Enclose the worm gear that turns an engine stand's spindle. Zero is the spindle's axis and the housing's front face. The housing locates on a 77.85 mm spigot round the spindle and is held by M8 screws into a pad in front, 41 mm to each side, 44.6 and 86.6 mm below the axis. They are driven from inside and must be reachable later. The wheel is 106.2 mm across, with its teeth centred 44.45 mm back; the spindle ends 86.5 mm back with an M20 nut that is fitted last, from behind. The worm lies across, 65.6 mm below, on a 24 mm shaft. Its bearing caps have 45.95 mm spigots, 70 mm flanges and three M5 screws on 56 mm, and seat on side faces 127 mm apart. Worm thrust reaches 2.9 kN, torque 147 N m. Grease must stay in and be renewable. 1,000 a year; no foundry.

The side faces fix 127 mm, which is a stock tube size, so the housing is a 175 mm length of 127 x 88.9 x 6.35 mm S355 tube stood upright. Inside it is 114.3 mm wide, 4 mm clear of the wheel on each side. The open top lets the wheel be lowered onto the worm. A finned plastic insert then closes each end of the tube and keeps the grease in.

All holes are milled. The front wall has a 78 mm bore for the spigot and four 9 mm screw holes. The 46 mm bores for the worm's caps go through both side walls in line, which keeps its two bearings true to each other. Their height is set from the 78 mm bore, which holds the 65.6 mm centre distance. The flats there are 69.9 mm wide, practically the width of the flanges.

In the rear wall a 66 mm hatch reaches the spindle nut, with three M5 threads for its cover. Four 14 mm holes line up with the housing screws, and a driver passes above and below the worm shaft. Blanking plugs close these holes. One side has an M6 hole for a grease nipple level with the wheel's axis.

CAD program (FreeCAD, mm):

```python
"""Housing. The spindle's axis is x, and x = 0 is the middle of the tube: the front face is at x = -44.45."""

from math import asin, cos, degrees, pi, radians, sin

import FreeCAD as App
import Part
from FreeCAD import Vector

SPIGOT_D = 78
MODULE = 2
TEETH = 50
WORM_D = 31
LEAD_ANGLE = degrees(asin(MODULE / WORM_D))
LEAD = pi * MODULE / cos(radians(LEAD_ANGLE))
WHEEL_D = TEETH * LEAD / pi
CENTRES = (WHEEL_D + WORM_D) / 2
BOX, BOX_R, BOX_ABOVE, BOX_BELOW = (88.9, 127), 9.5, 60, 115
BOX_WALL = 6.35
BOX_SCREWS = [(y, z - CENTRES) for y in (-82 / 2, 82 / 2) for z in (-42 / 2, 42 / 2)]  # a driver passes wheel and worm
ACCESS_D = 14
HATCH_D = 66
COVER_PCD = 80
CAP_PCD = 56
CAP_SPIGOT = 46


def rounded_box(w, h, r, length):
    box = Part.makeBox(w, h, length, Vector(-w / 2, -h / 2, 0))
    upright = [e for e in box.Edges if abs(e.Vertexes[0].Z - e.Vertexes[-1].Z) > length / 2]
    return box.makeFillet(r, upright)


def box_tube(w, h, wall, r, length):
    bore = rounded_box(w - 2 * wall, h - 2 * wall, r - wall, length)
    return rounded_box(w, h, r, length).cut(bore)


def bolt_circle(pcd):
    return [(pcd / 2 * cos(radians(a)), pcd / 2 * sin(radians(a))) for a in (90, 210, 330)]


housing = box_tube(*BOX, BOX_WALL, BOX_R, BOX_ABOVE + BOX_BELOW).translated(Vector(0, 0, -BOX_BELOW))

front = Vector(-1, 0, 0)
holes = [Part.makeCylinder(SPIGOT_D / 2, BOX[0], Vector(0, 0, 0), front)]
holes += [Part.makeCylinder(9 / 2, BOX[0], Vector(0, y, z), front) for y, z in BOX_SCREWS]

back = Vector(1, 0, 0)
holes.append(Part.makeCylinder(HATCH_D / 2, BOX[0], Vector(0, 0, 0), back))
for y, z in bolt_circle(COVER_PCD):
    holes.append(Part.makeCylinder(5 / 2, BOX[0], Vector(0, y, z), back))  # M5
for y, z in BOX_SCREWS:
    holes.append(Part.makeCylinder(ACCESS_D / 2, BOX[0], Vector(0, y, z), back))

side = Vector(0, 1, 0)
holes.append(Part.makeCylinder(CAP_SPIGOT / 2, 2 * BOX[1], Vector(0, -BOX[1], -CENTRES), side))
for x, z in bolt_circle(CAP_PCD):
    holes.append(Part.makeCylinder(5 / 2, 2 * BOX[1], Vector(x, -BOX[1], z - CENTRES), side))  # M5

# M6 for the grease nipple, which feeds the wheel's throat
holes.append(Part.makeCylinder(6 / 2, BOX[1], Vector(0, 0, 0), side))

for hole in holes:
    housing = housing.cut(hole)

result = housing
Part.show(result)
```
